The sensor bay of a patrol robot stands on the body's deck, and its front is open below the lidar's plinth. Close it: the bay's 2 mm aluminium side walls are 270 mm apart over their outer faces, and the plinth's lower edge is 86 mm above the deck. From ahead, the bonnet's back wall presses a foam tape against this front, 8 mm wide, up both sides and along the top of a field 264 mm wide and 82 mm high. The deck's cable opening begins 45 mm behind the front's outer face. Rain and spray; no load beyond the tape's push; 50 a year.

The bonnet's tape needs a flat, unbroken land, so the front is a plain wall without holes or screws. Since side walls and plinth are 2 mm aluminium, I use the same 5052 sheet and weld it to them along three edges.

The fourth edge meets the deck, which is not part of this weldment. A bare edge there would give sealant only 2 mm to grip. I fold the sheet rearward into a 38 mm foot that lies flat on the deck on a bead of sealant. The foot stiffens the wall's lower edge against the tape's push and ends 7 mm before the cable opening. The bend has an outer radius of 4 mm and curves away from the tape, which is 3 mm thick in a 2 mm gap, so the tape's two lower ends miss the wall over the last 1.4 mm above the deck. The bead of sealant fills these two spots. It is laid on the deck 5 mm thick, over the foot's full width, with its middle 6 mm behind the bonnet's back wall, where the bend runs out into the foot. As the foot comes down, half of the bead's section of 19.6 mm² is pressed forward, 9.8 mm², and the hollow under the bend takes only 3.4 mm².

The result is a laser-cut blank with a single bend, 265.9 mm wide and 86 mm high once folded. Each side edge stands 2.05 mm inside the side wall's outer face, so that the two sheets meet at their inner edges and the weld fills the corner.

The model, in FreeCAD:

```python
"""Bay front, where it stands on the robot. x: its left, y: rearward from the front axle, z: up from the floor.
The deck lies at z = 1012, and the front's outer face at y = 65.
The foot stands on a 5 mm bead of sealant, laid along y = 69, which is left off."""

import math
import FreeCAD as App
import Part
from FreeCAD import Vector

SEAM = 0.05  # gap at a welded edge, on top of the set-back that the sheet's thickness calls for

TOWER_T = 2
DECK_Z = 1012
BAY_X, BAY_Y, PLINTH_LOW_Z = 135, 65, 1098
PLINTH_Y, PLINTH_Z = 73, 1174
FOOT_W = 38  # flanges that stand on the deck

r = TOWER_T  # inside radius of the bend
half = BAY_X - TOWER_T - SEAM
lean = math.atan2(PLINTH_Y - BAY_Y, PLINTH_Z - PLINTH_LOW_Z)  # of the plinth's front, welded on at the top
top = PLINTH_LOW_Z - TOWER_T * math.tan(lean / 2) - SEAM
rear = BAY_Y + FOOT_W
bend_y, bend_z = BAY_Y + TOWER_T + r, DECK_Z + TOWER_T + r


def point(y, z):
    return Vector(-half, y, z)


def bend(radius):
    """The quarter circle from the front down to the foot."""
    d = radius * math.sqrt(0.5)
    return Part.Arc(point(bend_y - radius, bend_z), point(bend_y - d, bend_z - d), point(bend_y, bend_z - radius)).toShape()


outside = [point(BAY_Y, top), point(BAY_Y, bend_z), point(bend_y, DECK_Z), point(rear, DECK_Z)]
inside = [point(BAY_Y + TOWER_T, top), point(BAY_Y + TOWER_T, bend_z), point(bend_y, DECK_Z + TOWER_T), point(rear, DECK_Z + TOWER_T)]

profile = Part.Wire([
    Part.makeLine(outside[0], outside[1]),
    bend(r + TOWER_T),
    Part.makeLine(outside[2], outside[3]),
    Part.makeLine(outside[3], inside[3]),
    Part.makeLine(inside[3], inside[2]),
    bend(r),
    Part.makeLine(inside[1], inside[0]),
    Part.makeLine(inside[0], outside[0]),
])

result = Part.Face(profile).extrude(Vector(2 * half, 0, 0))
Part.show(result)
```
